The head is the last bending joint of a robot arm and holds the reducer that turns the tool. Keep it light. Datum: where the bend axis z crosses the tool axis x.

- Fork cheeks: inner faces at z ±49. The one at +z has a 5 mm hole for a gauge pin, at x 44, y 0 when the joint is at zero.
- Bend reducer: its 62 mm output disc ends at z −33, with eight M5 threads on a 30 mm circle. Its still case reaches z −37.
- Support bearing 50 × 65 × 7 from z 32, then a seal 68 mm wide and 7 mm long; both run on a fixed nose.
- Tool reducer: seats at x 53; 93 mm flange, eight M4 screws on 83 mm, 50 mm spigot back to x 36.
- Inside, two 47 mm mitre gears meet at the datum and reach 32 mm along +z and +x.

Peak torques are 74 N m about z and 56 N m about x. The inside is full of grease, the outside is hosed. 1,000 a year.

Two crossing bores in a small, light, grease-tight body suit an aluminium sand casting. One core forms both bores, and three sides are machined.

A barrel up to 82 mm across lies along the bend axis, from z −36 to 46.5. That leaves 1 mm to the reducer's case and 2.5 mm to the cheek. About 7 mm of wall surrounds the support bearing. The front widens to 94 mm for the tool reducer's flange and still clears each cheek by 2 mm.

The barrel is closed by a 5 mm floor against the bend reducer. Its eight screws go in through the open bearing side before the gears. On a 30 mm circle each must hold 74 / (8 × 0.015) = 617 N by friction, which a well-tightened M5 screw can do.

O-ring seats face both reducers. Two threaded holes let grease in and out. A small blind hole facing the cheek takes a gauge pin that sets the joint's zero.

The part in CadQuery (millimetres):

```python
"""Wrist head."""

import math
import cadquery as cq


def polar(r, angle):
    return r * math.cos(math.radians(angle)), r * math.sin(math.radians(angle))


WRIST_LENGTH = 100
PITCH = {4: 0.7, 6: 1}
CLEARANCE = {5: 5.5}
BEARINGS = {"6810": (50, 65, 7)}  # all with two rubber seals
O_RING_GROOVE = {2: (1.6, 3)}  # by cord: depth and width, for 20 % squeeze
STOCK = 3
LEAD_IN = 0.5
DRILL_POINT = 140
HSS_POINT = 118
TIGHT = 0.01
WRIST_WAVE = {"flange": 93, "flange_h": 8, "out": 24, "output": 62, "case_pcd": 83, "out_pcd": 30, "bolt": 5, "count": 8}

CHEEK_SEAT = 57
MITRE_BACK = 32
CARTRIDGE_D = 52
HEAD_NEAR = 46.5
HEAD_SEAL = (CARTRIDGE_D, 68, 7)
GAUGE_X = 44  # the hole in the cheek: a 5 mm pin drops through it into the head at the zero of the bend axis
HEAD_R, HEAD_WALL = 41, 5
HEAD_SEAT = WRIST_WAVE["out"] - CHEEK_SEAT
FLANGE_H = 15
WAVE_6_X = WRIST_LENGTH - FLANGE_H - WRIST_WAVE["out"]
HEAD_FRONT = WAVE_6_X - WRIST_WAVE["flange_h"]
WAVE_6_SPIGOT = 50
HEAD_SEAL_Z = HEAD_NEAR - HEAD_SEAL[2]


def spun(*profile):
    """A solid of revolution about z through points (r, z)."""
    return cq.Workplane("XZ").polyline(profile).close().revolve(360, (0, 0), (0, 1))


def spun_x(*profile):
    """A solid of revolution about x through points (x, r)."""
    return cq.Workplane("XY").polyline(profile).close().revolve(360, (0, 0), (1, 0))


def drilled(where, d, depth, angle=DRILL_POINT):
    """Drilled holes at the points of a workplane, down along its normal."""
    tip = d / 2 / math.tan(math.radians(angle / 2))
    hole = spun((0, 1), (d / 2, 1), (d / 2, -depth), (0, -depth - tip)).val()
    return where.eachpoint(lambda loc: hole.moved(loc), True)


def tapped(where, size, thread, depth, angle=DRILL_POINT):
    """Threaded holes at the points of a workplane, each with its drilled hole under the thread."""
    r, core = size / 2, (size - PITCH[size]) / 2
    tip = core / math.tan(math.radians(angle / 2))
    hole = spun((0, 1), (r, 1), (r, -thread), (core, -thread), (core, -depth), (0, -depth - tip)).val()
    return where.eachpoint(lambda loc: hole.moved(loc), True)


# outside
r = WRIST_WAVE["flange"] / 2 + 0.5
bottom, top = HEAD_SEAT - 3 - STOCK, HEAD_NEAR + STOCK
head = spun((0, bottom), (HEAD_R - 1.5, bottom), (HEAD_R, 0), (HEAD_R - 1.5, top), (0, top))
head = head.union(spun_x((0, 0), (0, HEAD_R - 4), (32, r), (HEAD_FRONT, r), (HEAD_FRONT, 0)))

# bearing and seal seats, open to the top
floor = HEAD_SEAT + HEAD_WALL
bearing_r = (BEARINGS["6810"][1] - TIGHT) / 2
seal_r = HEAD_SEAL[1] / 2
head = head.cut(spun(
    (0, floor), (30.5, floor), (30.5, MITRE_BACK),
    (bearing_r, MITRE_BACK), (bearing_r, HEAD_SEAL_Z - LEAD_IN), (bearing_r + LEAD_IN, HEAD_SEAL_Z),
    (seal_r, HEAD_SEAL_Z), (seal_r, HEAD_NEAR - LEAD_IN), (seal_r + LEAD_IN, HEAD_NEAR),
    (HEAD_R + 1, HEAD_NEAR), (HEAD_R + 1, HEAD_NEAR + STOCK + 1), (0, HEAD_NEAR + STOCK + 1),
))

# seat on the output of the bend drive
output_r, rim = WRIST_WAVE["output"] / 2, HEAD_SEAT - 3
head = head.cut(spun(
    (0, HEAD_SEAT), (output_r, HEAD_SEAT), (output_r, rim + LEAD_IN), (output_r + LEAD_IN, rim),
    (HEAD_R + 0.5, rim), (HEAD_R + 0.5, rim - 12), (0, rim - 12),
))

# spigot bore, with an O-ring's seat round the spigot, closed by the spigot's flange
depth, width = O_RING_GROOVE[2]
spigot_r, recess_x = WAVE_6_SPIGOT / 2, HEAD_FRONT - depth
head = head.cut(spun_x(
    (14, 0), (14, spigot_r), (recess_x - LEAD_IN, spigot_r), (recess_x, spigot_r + LEAD_IN),
    (recess_x, spigot_r + width), (HEAD_FRONT + 1, spigot_r + width), (HEAD_FRONT + 1, 0),
))

# O-ring groove in the seat
groove_r = (WAVE_6_SPIGOT + 2) / 2
head = head.cut(
    cq.Workplane("XY", origin=(0, 0, HEAD_SEAT - 1))
    .circle(groove_r + width / 2)
    .circle(groove_r - width / 2)
    .extrude(depth + 1)
)

# bolts of the tool drive
thread = 16 - WRIST_WAVE["flange_h"] + 2 * PITCH[4]
wave_6_bolts = cq.Workplane("YZ", origin=(HEAD_FRONT, 0, 0)).polarArray(WRIST_WAVE["case_pcd"] / 2, 22.5, 360, WRIST_WAVE["count"])
head = head.cut(tapped(wave_6_bolts, 4, thread, thread + 2 * PITCH[4]))

# bolts through the floor
head = head.cut(
    cq.Workplane("XY", origin=(0, 0, HEAD_SEAT - 1))
    .polarArray(WRIST_WAVE["out_pcd"] / 2, 22.5, 360, WRIST_WAVE["count"])
    .circle(CLEARANCE[WRIST_WAVE["bolt"]] / 2)
    .extrude(HEAD_WALL + 2)
)

# grease ports
for angle in (180, 105):
    port = cq.Plane(origin=(*polar(HEAD_R, angle), 0), xDir=(0, 0, 1), normal=(*polar(1, angle), 0))
    head = head.cut(tapped(cq.Workplane(port), 6, 6 + 2 * PITCH[6], 12, HSS_POINT))

# the second lines up with a mark on the tool flange at the zero of the tool axis
head = head.cut(drilled(cq.Workplane("XY", origin=(GAUGE_X, 0, 47)), 5, 4, HSS_POINT))
head = head.cut(drilled(cq.Workplane("ZX", origin=(GAUGE_X, 47, 0)), 3, 3, HSS_POINT))

result = head
```
